At each end of a tube furnace a hollow sheet pedestal holds the quartz tube's flange. I need the base that ties this pedestal to the steel deck and lets the fitter align the tube.

Take x from the pedestal's inner face, away from the furnace, and y from the line under the tube. Inside, the pedestal's walls leave a room from x = 3.2 to 148 mm and y = -88 to 88 mm, with corners of 2 mm radius. Under the deck are captive M8 nuts at x = 32 and 80 mm, y = ±55 mm. Bolts with 16 mm washers go in from above.

The pedestal must shift at least 3 mm either way along y before it is tightened.

The worst side load is 130 N along y at the tube's axis, 394 mm above the deck: 60 N from a hand and about 70 N from an evacuated hose.

Two to a machine, 120 a year.

A flat plate is enough, since the pedestal's walls stand round it and can be welded to its edge. It measures 144.4 x 175.6 mm and fills the room between the walls but for 0.2 mm at each edge, so it also holds them square. A folded room can come out a few tenths of a millimetre small, and a plate of the full 144.8 x 176 mm might then not go in. The weld bridges the gap. Its corners have a 4 mm radius and clear the 2 mm bends inside the pedestal.

The side load makes 130 x 394 = 51 N·m. The two side walls carry that as a pair of forces of 291 N, 176 mm apart. The one that lifts bends the plate over the 33 mm from wall to bolts; the other presses on the deck. At 5 mm thick, and with the slots taken off, the stress is 291 x 33 / 527 mm³ = 18 MPa. S235 bears that easily and welds well.

The bolts pass through four slots, 15 x 9 mm, with their length along y. An M8 bolt can move 3.5 mm each way in them, but only 0.5 mm along x, so the pedestal shifts sideways without wandering lengthwise. The 16 mm washers bridge the 9 mm width. Outline and slots are laser-cut in one go.

CAD program (FreeCAD, mm):

```python
"""Pedestal foot."""

import FreeCAD as App
import Part
from FreeCAD import Vector

CLEAR = {3: 3.4, 4: 4.5, 5: 5.5, 6: 6.6, 8: 9}
PED_L = 150
PED_W = 180
PED_T = 2
PED_FOOT_T = 5
PED_FOOT_PLAY = 0.2  # at each edge, as the folded room can come out small
PED_BOLTS = [(x, y) for x in (32, 80) for y in (-55, 55)]
PED_COVER_T = 1.2


def slab(size, start, end, at=(0, 0), r=0):
    """Rectangular pads or windows, with corners of radius r."""
    length, width = size
    corner = Vector(at[0] - length / 2, at[1] - width / 2, start)
    box = Part.makeBox(length, width, end - start, corner)
    if not r:
        return box
    uprights = [e for e in box.Edges if e.BoundBox.ZLength > (end - start) / 2]
    return box.makeFillet(r, uprights)


def slots(size, start, end, at):
    """Slots along y, given by their overall length and width."""
    length, width = size
    r = width / 2
    h = length / 2 - r
    a, b = Vector(r, -h, start), Vector(r, h, start)
    c, d = Vector(-r, h, start), Vector(-r, -h, start)
    section = Part.Wire([
        Part.LineSegment(a, b).toShape(),
        Part.Arc(b, Vector(0, h + r, start), c).toShape(),
        Part.LineSegment(c, d).toShape(),
        Part.Arc(d, Vector(0, -h - r, start), a).toShape(),
    ])
    slot = Part.Face(section).extrude(Vector(0, 0, end - start))
    return [slot.translated(Vector(x, y, 0)) for x, y in at]


start, end = PED_COVER_T + PED_T + PED_FOOT_PLAY, PED_L - PED_T - PED_FOOT_PLAY
foot = slab((end - start, PED_W - 2 * (PED_T + PED_FOOT_PLAY)), 0, PED_FOOT_T, ((start + end) / 2, 0), r=4)
for slot in slots((15, CLEAR[8]), 0, PED_FOOT_T, PED_BOLTS):
    foot = foot.cut(slot)

result = foot
Part.show(result)
```
